- Links one phase lead of a servo motor to its two coil ends.
- It lies in a plastic ring's channel: radius 48, 1.8 wide, 2.2 deep. Datum: channel floor and motor axis, z upward out of the channel.
- The coil ends, 0.63 mm copper wire, come up through the floor at 105° and 285°. Each is wrapped on and fused with tongs, which need access above the channel walls.
- The phase lead, 1.5 mm², arrives from above near 210° and is joined by a parallel crimp splice 7 mm long, made for two conductors of 1.5 mm².
- Other hoops run at radii 44 and 52.
- 4.2 A rated and 13 A peak, at about 132 °C.
- 4,000 pieces a year.

A single bent wire can do all of this without an internal joint. I take 1.4 mm copper: 1.54 mm² suits the splice, drops into the 1.8 mm channel, and carries 4.2 A at 2.7 A/mm², or 8.4 at peak.

The wire starts with an upright tail, straight for 7.5 mm so that the 7 mm splice sits fully on it. It then follows the 48 mm radius from 214° past 285° to 105°, and stops 3° beyond the last eye. The hoop stays open, since the remaining arc would connect nothing.

At each coil end the wire turns up, over and down again as a narrow eye of 1.5 mm radius. The eye's centre line stands 4.5 mm above that of the hoop, well over the channel walls, so the tongs can close on it from both sides. All bends into the upright have a 2 mm radius, which soft copper takes easily.

The model, in build123d:

```python
"""V hoop. z = 0 is the wire's centre line, 0.7 above the channel floor; the hoop starts on the x axis, which lies at 214° in the motor."""

import math
from build123d import *

SLOTS = 12
TOOTH_ANGLES = [k * 360 / SLOTS for k in range(SLOTS)]
HALF_SLOT = 180 / SLOTS
HOOP_WIRE, HOOP_FOOT, HOOP_BEND, HOOP_TAIL, HOOP_RUN_OUT = 1.4, 1, 2, 7.5, 3
EYE_R, EYE_LEG = 1.5, 1  # an upright eye of the hoop takes each coil end
HOOP_R = {"star": 40, "U": 44, "V": 48, "W": 52}
HOOP_START = {"star": 5, "U": 208, "V": 214, "W": 220}
COIL_ENDS = {"star": (0, 2, 4, 6, 8, 10), "U": (1, 7), "V": (3, 9), "W": (5, 11)}  # the teeth whose coils end on each hoop, over the next slot


def hoop_eyes(name):
    """For each eye of a hoop, the angles from the hoop's start at which the wire leaves its circle and returns to it."""
    r, run = HOOP_R[name], HOOP_FOOT + HOOP_BEND
    half = math.degrees(math.atan(run / r) + math.asin(EYE_R / math.hypot(r, run)))
    return [(a - half, a + half) for a in sorted((TOOTH_ANGLES[k] + HALF_SLOT - HOOP_START[name]) % 360 for k in COIL_ENDS[name])]


name = "V"

r, start = HOOP_R[name], 0

def rise(angle, way, height):
    """Leaves the circle along its tangent, and turns upright."""
    place = Rot(Z=angle) * Pos(r, 0)
    foot = Line(place.position, (place * Pos(Y=way * HOOP_FOOT)).position)
    bend = TangentArc(foot @ 1, (place * Pos(0, way * (HOOP_FOOT + HOOP_BEND), HOOP_BEND)).position, tangent=foot % 1)
    return Line(bend @ 1, bend @ 1 + Vector(0, 0, height)) @ 1

with BuildPart() as wire:
    with BuildLine() as path:
        if name != "star":
            rise(start, -1, HOOP_TAIL)
        for leaves, returns in hoop_eyes(name):
            CenterArc((0, 0), r, start, leaves - start)
            TangentArc(rise(leaves, 1, EYE_LEG), rise(returns, -1, EYE_LEG), tangent=(0, 0, 1))
            start = returns
        CenterArc((0, 0), r, start, HOOP_RUN_OUT)
    with BuildSketch(Plane(origin=path.wire() @ 0, z_dir=path.wire() % 0)):
        Circle(HOOP_WIRE / 2)
    sweep(path=path.wire())

result = wire.part
```
